The hand of a small robot arm is built on one level plate under a 9 g servo. Positions are in mm from the middle of the servo's case, forward and sideways.

- The servo's case, 22.6 x 12.2, points down through the plate, long side fore and aft. Its ears, 2.5 thick, rest on top.
- An upper frame clamps the ears down with M3 screws at (±15, ±9).
- Two upright wrist pieces, 12 long and 3 thick, pass through at 7.1 to 10.1 on each side, centred fore and aft. Their 2.5 thick tabs are clamped along with the ears.
- The M3 wrist screws run sideways through the middle of that 2.5 gap.
- Two jaws turn under the plate on M3 screws fixed at 35 forward, 8.4 to each side. Their teeth mesh, and they press with 2.5 N.
- The forearms' inner faces are 13.3 to the left and 22.3 to the right.
- 3,000 a year.

The awkward point is the wrist screw: 3 mm thick, in a gap of only 2.5 mm. I engrave a groove 2 mm wide and 0.3 mm deep across the plate's upper face. With the same groove in the frame above, the gap there becomes 3.1 mm and the screw passes.

The plate is 3 mm acrylic. One laser job engraves the groove and cuts the outline, and it places the two jaw pivots exactly 16.8 mm apart, which the meshing teeth depend on.

Servo window and wrist notches merge into one cross-shaped opening, 23 x 12.5 mm and 12.25 x 20.45 mm. At a width of 26.5 mm the plate just fits beside the left forearm and keeps 3 mm of material outside each notch.

Forward it runs to 39.5 mm, which leaves 3.2 mm ahead of the pivot holes. All six screw holes are 2.6 mm, so M3 screws cut their own threads. No nuts hang below, where the jaws swing.

The part in CadQuery (millimetres):

```python
"""Gripper plate.

The origin is the middle of the servo's case; -x is forward, -y is left, and z = 0 is the plate's underside.
"""

import cadquery as cq

T = 3
PLAY = 0.05  # on each face of a link that turns: its screw is run in until it nips, and backed off a fifth of a turn
FIT = 0.25  # of a tab or nut in its slot; it takes the thickest sheet
PILOT = 2.6  # an M3 machine screw cuts its own thread in this hole, and the tight thread locks it
CORNER = 3
EAR_T = 2.5
HORN_SEAT = 9.15
WINDOW = (23, 12.5)
GRIP_W, GRIP_REAR, GRIP_NOSE = 26.5, 19.5, -39.5
GRIP_SCREWS = (30, 18)
WRIST_BODY = 12
WRIST_GROOVE = (2, 0.3)  # engraved across both plates, so that the wrist screws pass between them
MODULE = 1.4
TEETH = 12
JAW_X, JAW_Y = -35, MODULE * TEETH / 2
# The Y_ values count across the arm from its upright turning axis; Y_GRIPPER is the servo's middle
Y_LEFT = -26  # inner face of the wall on the left of the arm's foot
Y_CRANK = Y_LEFT + EAR_T + HORN_SEAT  # left face of the elbow's crank and of the left forearm
Y_PUSH_ROD = Y_CRANK + T + PLAY
Y_GRIPPER = Y_PUSH_ROD + GRIP_W / 2  # its middle
Y_WRIST_WASHERS = Y_GRIPPER + GRIP_W / 2
Y_RIGHT_FOREARM = Y_WRIST_WASHERS + 3 * T + PLAY
Y_RIGHT_BAR = Y_RIGHT_FOREARM - T - PLAY
Y_TRIANGLE = Y_RIGHT_BAR - T - PLAY
Y_UPPER_ROD = Y_TRIANGLE - T - PLAY
Y_LUG = Y_UPPER_ROD - 2 * T - PLAY
WRIST_Y = Y_LUG - Y_GRIPPER
LEFT_PIVOT = (JAW_X, -JAW_Y)
RIGHT_PIVOT = (JAW_X, JAW_Y)

GRIP_HOLES = [(x * GRIP_SCREWS[0] / 2, y * GRIP_SCREWS[1] / 2) for x in (-1, 1) for y in (-1, 1)]


def gripper_frame(front):
    """A plate round the servo, with a notch for each wrist piece."""
    return (
        cq.Workplane("XY", origin=((front + GRIP_REAR) / 2, 0, 0))
        .box(GRIP_REAR - front, GRIP_W, T, centered=(True, True, False))
        .edges("|Z")
        .fillet(CORNER)
        .faces(">Z")
        .workplane(origin=(0, 0, 0))
        .rect(*WINDOW)
        .cutThruAll()
        .faces(">Z")
        .workplane(origin=(0, 0, 0))
        .rect(WRIST_BODY + FIT, 2 * (WRIST_Y + T) + FIT)
        .cutThruAll()
    )


result = (
    gripper_frame(GRIP_NOSE)
    .faces(">Z")
    .workplane(origin=(0, 0, 0))
    .pushPoints(GRIP_HOLES + [LEFT_PIVOT, RIGHT_PIVOT])
    .hole(PILOT)
    .faces(">Z")
    .workplane(origin=(0, 0, 0))
    .rect(WRIST_GROOVE[0], GRIP_W)
    .cutBlind(-WRIST_GROOVE[1])
)
```
